Two hull tubes of a small submarine meet at a joint ring. A band in two equal halves is to cover the joint and serve as the foot on which the vehicle stands on deck. Angles count from the top; the datum is the ring's middle.

- Ring and tubes are 280 mm in diameter. The ring shows 20 mm of width between the tube ends.
- The ring has M5 threads in its middle at 52°, 76° and 168° on each side, 12 mm deep.
- A deck covers the top to 26° on each side.
- The halves meet at the bottom. The second is the same piece turned end for end.
- The vehicle with trapped water bears on the band with 930 N at most.
- Salt water, scraping on deck; must come off to reach the joint.
- 24 a year.

Standing on deck is the hardest duty, and it falls on the lowest point, where the halves meet. There the band is solid for the last 1.9° of each half. Together they are about 9.7 mm wide, but the band is round and the deck flat: at a radius of 146 mm and a stiffness of 1700 MPa, 930 N flattens a strip only about 3 mm wide. Less the 0.5 mm gap between the halves, that leaves 2.5 × 38 mm and makes about 10 MPa, still little for PA12, which yields near 45 MPa.

Elsewhere the band is a ladder: 38 mm wide and 5.9 mm thick, with 25 pockets between two 3.5 mm rims. The pockets leave ribs about 5 mm wide and a floor of 2.1 mm, which saves powder. A mould for such a shape would cost too much for 24 a year, so it is sintered and painted.

The 38 mm width covers both joint lines with 9 mm to spare. The band starts at 27.5°, clear of the deck. Solid bosses of 15 mm fill the ladder at the three threads, and M5 countersunk screws sit just under the surface. Two flat ears with round caps stand out at 74°.

CAD program (CadQuery, mm):

```python
"""Band half."""

import math
import cadquery as cq

CLEAR = {3: 3.4, 4: 4.5, 5: 5.5, 6: 6.6, 8: 8.5}
SUNK_HEAD = {3: 6.72, 4: 8.96, 5: 11.2}  # ISO 10642
SUNK = 0.2  # countersunk heads lie this far under the skin
SIDES = (1, -1)  # port, starboard


def radial(x, angle, r):
    """A place on a round skin; its z points outward."""
    a = math.radians(angle)
    out = cq.Vector(0, -math.sin(a), math.cos(a))
    return cq.Workplane(cq.Plane(out * r + cq.Vector(x, 0, 0), (1, 0, 0), out))


def sector(x0, x1, r0, r1, start=0, end=360):
    """Part of a ring round the x axis."""
    return (
        cq.Workplane("XZ")
        .polyline([(x0, r0), (x1, r0), (x1, r1), (x0, r1)])
        .close()
        .revolve(end - start, (0, 0, 0), (1, 0, 0))
        .rotate((0, 0, 0), (1, 0, 0), start)
    )


BOND = 0.1
HULL_R = 140
LUG_ANGLES = (52, 76)
KEEL_ANGLE = 168
RING_SCREW_R = 146
BAND_WIDTH, BAND_START, RUNG_PITCH = 38, 27.5, 6
SOLE = HULL_R + BOND

half = BAND_WIDTH / 2
band = sector(-half, half, SOLE, RING_SCREW_R, BAND_START, 179.9)
for a in range(30, 175, RUNG_PITCH):
    band = band.cut(sector(3.5 - half, half - 3.5, HULL_R + 2.2, RING_SCREW_R + 1, a, a + 4))
for a in (*LUG_ANGLES, KEEL_ANGLE):
    band = band.union(radial(0, a, HULL_R + 1).circle(15 / 2).extrude(RING_SCREW_R - HULL_R - 1.1))

band = band.union(sector(-half - 22, half + 22, SOLE, HULL_R + 3, 71, 77))  # clamp ears
for side in SIDES:
    band = band.union(radial(side * (half + 14), 74, HULL_R + 2).circle(11 / 2).extrude(6))

for a in (*LUG_ANGLES, KEEL_ANGLE):
    band = (
        band.copyWorkplane(radial(0, a, RING_SCREW_R))
        .pushPoints([(0, 0)])
        .cskHole(CLEAR[5], SUNK_HEAD[5] + 2 * SUNK, 90, depth=8)
    )

result = band
```
